We need the stator core of a very small, fast brushless motor.

- The core is 2.4 mm tall and is bonded on a tube of 4.70 mm, tolerance 0 to -0.012.
- Twelve magnets turn round it, with their inner faces on an 8.3 mm circle.
- It carries nine coils, one to a tooth, each of 7 turns of 0.19 mm enamelled wire. The wire is laid in from the rim.
- The motor turns at about 38,000 rpm under load and up to 65,250 rpm free.
- Losses in the core must stay low, because the cell is small.
- 400,000 cores a year.

Six pole pairs at 38,000 rpm reverse the field at 3.8 kHz. Eddy losses grow with the square of leaf thickness, so I use 0.2 mm electrical steel, twelve leaves to a core. The strip is NO20; M270-35A is the nearest common grade, but comes 0.35 mm thick. That makes 4.8 million leaves a year, which suits a progressive die.

The leaf is 8 mm across, for a 0.15 mm air gap. Its bore is 4.74 mm, which leaves room for adhesive on the tube.

Each tooth is 0.7 mm wide. The yoke behind it carries half a tooth's flux each way, which asks for 0.35 mm; it has 0.43 mm.

The shoes are 0.4 mm deep, and the 0.8 mm openings between them pass the wire easily. Each slot has about 1.2 mm² for fourteen wires, whose copper fills 0.40 mm², a third. That leaves space for insulation and loose winding. Slot corners are rounded by 0.15 mm.

CAD program (build123d, mm):

```python
"""Stator lamination."""

from build123d import *

TUBE_D = 4.7
STATOR_D = 8
LEAF_T = 0.2
TEETH = 9
YOKE_D = 5.6
TOOTH_W = 0.7
SHOE_T = 0.4
SLOT_GAP = 0.8
STATOR_PLAY = 0.04


def leaf_slots():
    """The winding slots of a stator lamination, open at the rim."""
    with BuildSketch(mode=Mode.PRIVATE) as slots:
        Circle(STATOR_D / 2 - SHOE_T)
        Circle(YOKE_D / 2, mode=Mode.SUBTRACT)
        with PolarLocations(STATOR_D / 4, TEETH):
            Rectangle(STATOR_D / 2, TOOTH_W, mode=Mode.SUBTRACT)
        with PolarLocations(STATOR_D / 2, TEETH, 180 / TEETH):
            Rectangle(2 * SHOE_T + 0.6, SLOT_GAP)
        fillet(slots.vertices(), 0.15)
    return slots.sketch


with BuildPart() as leaf:
    with BuildSketch():
        Circle(STATOR_D / 2)
        Circle((TUBE_D + STATOR_PLAY) / 2, mode=Mode.SUBTRACT)
        add(leaf_slots(), mode=Mode.SUBTRACT)
    extrude(amount=LEAF_T)

result = leaf.part
```
